The wrist of our robot swings ±120° between two cheeks. A reducer carries one side. On the other we need a fixed pivot for a ball bearing, and the wrist's wiring has to pass through its middle.

Measure inward from the outer face of that cheek. The cheek is 9 mm thick, with a 56 mm bore machined in line with the reducer's seat and four M3 threads on a 63 mm circle, at 45° to the forearm. The bearing is 45 x 55 x 6 mm. It sits in the wrist and runs from 9.5 to 15.5 mm. Its inner ring must be free to shift 0.3 mm along the pivot, as the reducer alone locates the wrist.

Allow 300 N across the bearing. The harness is 5 mm thick and winds in a flat spiral outside the cheek, so keep within 8 mm there, screw heads included. Make the hole as large as you reasonably can. 1,500 a year.

The load is small and the hole matters, so the pivot is a thin flanged ring. It is turned from C45 tube, with pilot and journal cut in one chucking so that they run true, and then blackened.

The bore is 40 mm, which leaves 2.5 mm of wall under the 45 mm journal. Even so, 300 N bends it with less than 1 MPa. As the cheek is bored in line, the 56 mm pilot can fit closely, with 0.03 mm of clearance.

The shoulder ends 9.2 mm inside the cheek's outer face, 0.3 mm short of the bearing, and the journal has 0.03 mm of clearance, so the inner ring can slide. For its last millimetre the shoulder drops to 47.5 mm, so that it can touch only the inner ring and never the seal or the outer one.

The flange is 69 mm across and 2.5 mm thick. With M3 heads on top it stands 5.5 mm proud.

CAD program (OpenSCAD, mm):

```openscad
// J5 pivot.

$fn = 192;

SLIP = 0.03;  // clearance of the pilot in the cheek, and of the journal in the bearing
IDLE_FLOAT = 0.3;  // the ball bearing's inner ring, held by the balls, slides on the pivot, so that the reducer alone locates the wrist

journal = 45;
width = 6;
bore = 40;
pilot = 56;
reach = 9.5;
flange_d = 69;
flange_t = 2.5;
pcd = 63;
angles = [45, 135, 225, 315];
hole = 3.4;  // ISO 273, medium

lead = 0.3;  // lead-in on each proud edge
eps = 0.01;

// The flange's outer face lies on z = 0.
shoulder = flange_t + reach - IDLE_FLOAT;
end = flange_t + reach + width;

relief_d = journal + 2.5;  // only the inner ring can touch the shoulder
relief_z = shoulder - 1;

module turned_piece() {
    flange_r = flange_d / 2;
    pilot_r = (pilot - SLIP) / 2;
    relief_r = relief_d / 2;
    journal_r = (journal - SLIP) / 2;
    bore_r = bore / 2;

    rotate_extrude()
        polygon([
            // flange
            [flange_r - lead, 0],
            [flange_r, lead],
            [flange_r, flange_t - lead],
            [flange_r - lead, flange_t],
            // pilot
            [pilot_r, flange_t],
            [pilot_r, relief_z - lead],
            [pilot_r - lead, relief_z],
            // relief
            [relief_r, relief_z],
            [relief_r, shoulder - lead],
            [relief_r - lead, shoulder],
            // journal
            [journal_r, shoulder],
            [journal_r, end - lead],
            [journal_r - lead, end],
            // bore
            [bore_r + lead, end],
            [bore_r, end - lead],
            [bore_r, lead],
            [bore_r + lead, 0]
        ]);
}

module screw_holes() {
    for (a = angles)
        rotate([0, 0, a])
            translate([pcd / 2, 0, -eps])
                cylinder(d = hole, h = flange_t + 2 * eps);
}

difference() {
    turned_piece();
    screw_holes();
}
```
